Two trunk cables run along a welding robot's arm and flex at every joint. Beside the joints they must be held so that neither pull nor twist reaches the plugs.
- Cables: one 13 mm and one 9 mm across, lying side by side on a flat face, axes 15 mm apart.
- The face has two M5 threads, 13 mm deep and 44 mm apart. The midpoint between the cables is the midpoint between the threads.
- The grip must not cut or chafe the jackets through years of movement.
- Workshop air with spatter and dust.
- Fitted after the cables are in place, with their plugs already on.
- Three to a robot, 1,200 a year.

The cables can't be threaded through, so the clamp is a bridge, open toward the face and screwed down over them. Its shape is one constant profile, apart from the rounded ends of the channels. That lets it be laser-cut from 12 mm acetal plate without a mould, with only the two screw holes drilled across and the channels' edges rounded afterwards. Acetal is smooth, but the cut alone would leave sharp edges where the channels end on both faces of the plate. The cables bend over these edges whenever a joint moves, and the jackets would be cut or chafed there. So the channels' edges on both faces are rounded to 1 mm, which adds a pass with a rounding cutter to the drilling and leaves 10 mm of each channel's length to grip in full.

Each channel is as wide as its cable but 0.7 mm lower, 12.3 and 8.3 mm, so both cables are squeezed equally when the bridge meets the face. The channel roofs are round, to spread the grip.

The bridge is 56 mm long and 19 mm high, which leaves 6.7 mm of plastic over the larger cable. The 5.5 mm holes pass M5 x 30 screws, which reach 11 mm into the threads.

CAD program (CadQuery, mm):

```python
"""Harness clamp."""

import cadquery as cq

CLEAR = {3: 3.4, 4: 4.5, 5: 5.5, 6: 6.6, 8: 9, 10: 11}
POWER_D, SIGNAL_D = 13, 9  # trunk cables; one pair serves J1 and J2, another J3 to J6
CLAMP_PITCH = 44
CLAMP_SIZE = (56, 19, 12)
CABLE_PITCH = 15
CLAMP_SQUEEZE = 0.7
CLAMP_EDGE = 1  # radius of the channels' ends, where the cables bend out

TRUNKS = [(-CABLE_PITCH / 2, POWER_D), (CABLE_PITCH / 2, SIGNAL_D)]  # place in a clamp, diameter

clamp = cq.Workplane("XY").box(*CLAMP_SIZE, centered=(True, False, False)).edges("|Z and >Y").fillet(1)

for u, d in TRUNKS:
    channel = (
        cq.Workplane("XY")
        .box(d, d - CLAMP_SQUEEZE, CLAMP_SIZE[2], centered=(True, False, False))
        .edges("|Z and >Y")
        .fillet(d / 2 - 0.1)
        .translate((u, 0, 0))
    )
    clamp = clamp.cut(channel)

# The channels' edges on both faces of the plate; those of its outside stay as cut
clamp = (
    clamp.faces("|Z")
    .edges(cq.selectors.BoxSelector((-CLAMP_PITCH / 2, 0.1, -1), (CLAMP_PITCH / 2, POWER_D, CLAMP_SIZE[2] + 1)))
    .fillet(CLAMP_EDGE)
)

result = (
    clamp.copyWorkplane(cq.Workplane("XZ", origin=(0, 0, CLAMP_SIZE[2] / 2)))
    .pushPoints([(-CLAMP_PITCH / 2, 0), (CLAMP_PITCH / 2, 0)])
    .hole(CLEAR[5])
)
```
